A drone's 5 mm power cable leaves its ground winch through an upright hollow post, and this cap is the last thing that it touches, at 2 m/s and usually up to 15 N, in rain and dust. The cable may go off up to 70 degrees from upright in any direction, and its centreline must not bend tighter than 15 mm. The post ends in an M22 x 1.5 male thread 9 mm long, with a 26 mm shoulder 12 mm below the top, and on its end lies a rubber wiper, 20 mm across and 2 thick, to be held with 0.4 mm of squeeze; 80 caps a year, plus spares. A lanyard of 1.2 mm steel wire ties the cap to the post's foot.

The cap should wear before the cable does, so it is acetal, which slides well dry, and it unscrews for replacement. The cable's 19 mm plug and its mesh grip must come off the far end first, since they don't pass the throat. Everything is round, which makes it a turned part in two set-ups.

From a 6.5 mm throat the mouth flares to 25 mm over 12.2 mm of height. That arc has a radius of 12.7 mm, so the cable's centreline bends at 15.2 mm, and it turns through 74 degrees before the edge. The outer rim is rounded by 2.5 mm for a cable that goes lower still.

Below, a 12 mm skirt screws down to the post's shoulder. That stop sets the squeeze: the recess leaves 1.6 mm for the 2 mm wiper. A relief of 22.4 mm above the thread lets the tool run out. The outside is 30 mm, which leaves 4 mm of wall round the thread.

A plain round cap would have nothing to hold its lanyard, so a groove runs round the outside, 1.5 mm wide and 1.5 mm deep, 8 mm above the post's end. The wire's loop, closed to 28 mm inside, lies loosely in it, so that the cap can still turn but not slip out, and over 8 mm of wall is left behind it.

The model, in OpenSCAD:

```openscad
// Post cap. The wearing eye that the tether leaves by, bent three diameters at the least. It screws on the post, over the wiper.

$fn = 96;

CAP_THREAD = 22;
CAP_SKIRT = 12;
CAP_TOP = 14;
CAP_ROUND = 2.5;
WIPER_SEAT = 1.6;
CAP_D = 30;
CAP_THROAT = 6.5;
CAP_MOUTH = CAP_D - 2 * CAP_ROUND;
CAP_FLARE = 12.2;
LANYARD_GROOVE = [[31, 7.25], [31, 8.75], [27, 8.75], [27, 7.25]];  // 1.5 wide and 1.5 deep

// Points on an arc about c, from angle a to angle b.
function arc(c, r, a, b, steps = 24) =
    [for (i = [0:steps]) let (t = a + (b - a) * i / steps) c + r * [cos(t), sin(t)]];

// A trumpet's side, from its throat at a up to its mouth at b, so that the tether bends round an arc.
function flare(throat, mouth, a, b) =
    let (
        dx = (mouth - throat) / 2,
        dz = b - a,
        r = (dx * dx + dz * dz) / (2 * dx)
    )
    arc([throat / 2 + r, a], r, 180, 180 - 2 * atan(dx / dz));

module cap_profile() {
    trumpet = flare(CAP_THROAT, CAP_MOUTH, CAP_TOP - CAP_FLARE, CAP_TOP);

    polygon(concat(
        [
            [CAP_THREAD / 2, -CAP_SKIRT + 0.3],
            [CAP_THREAD / 2 + 0.3, -CAP_SKIRT],
            [CAP_D / 2 - 0.5, -CAP_SKIRT],
            [CAP_D / 2, -CAP_SKIRT + 0.5]
        ],
        arc([CAP_D / 2 - CAP_ROUND, CAP_TOP - CAP_ROUND], CAP_ROUND, 0, 90),
        // the rounded rim ends where the mouth begins
        [for (i = [len(trumpet) - 2:-1:0]) trumpet[i]],
        [
            [CAP_THROAT / 2, WIPER_SEAT],
            [CAP_THREAD / 2 + 0.2, WIPER_SEAT],
            [CAP_THREAD / 2 + 0.2, -1.6],
            [CAP_THREAD / 2, -1.6]
        ]
    ));
}

rotate_extrude()
    difference() {
        cap_profile();
        // the lanyard's loop lies in here
        polygon([for (p = LANYARD_GROOVE) [p[0] / 2, p[1]]]);
    }
```
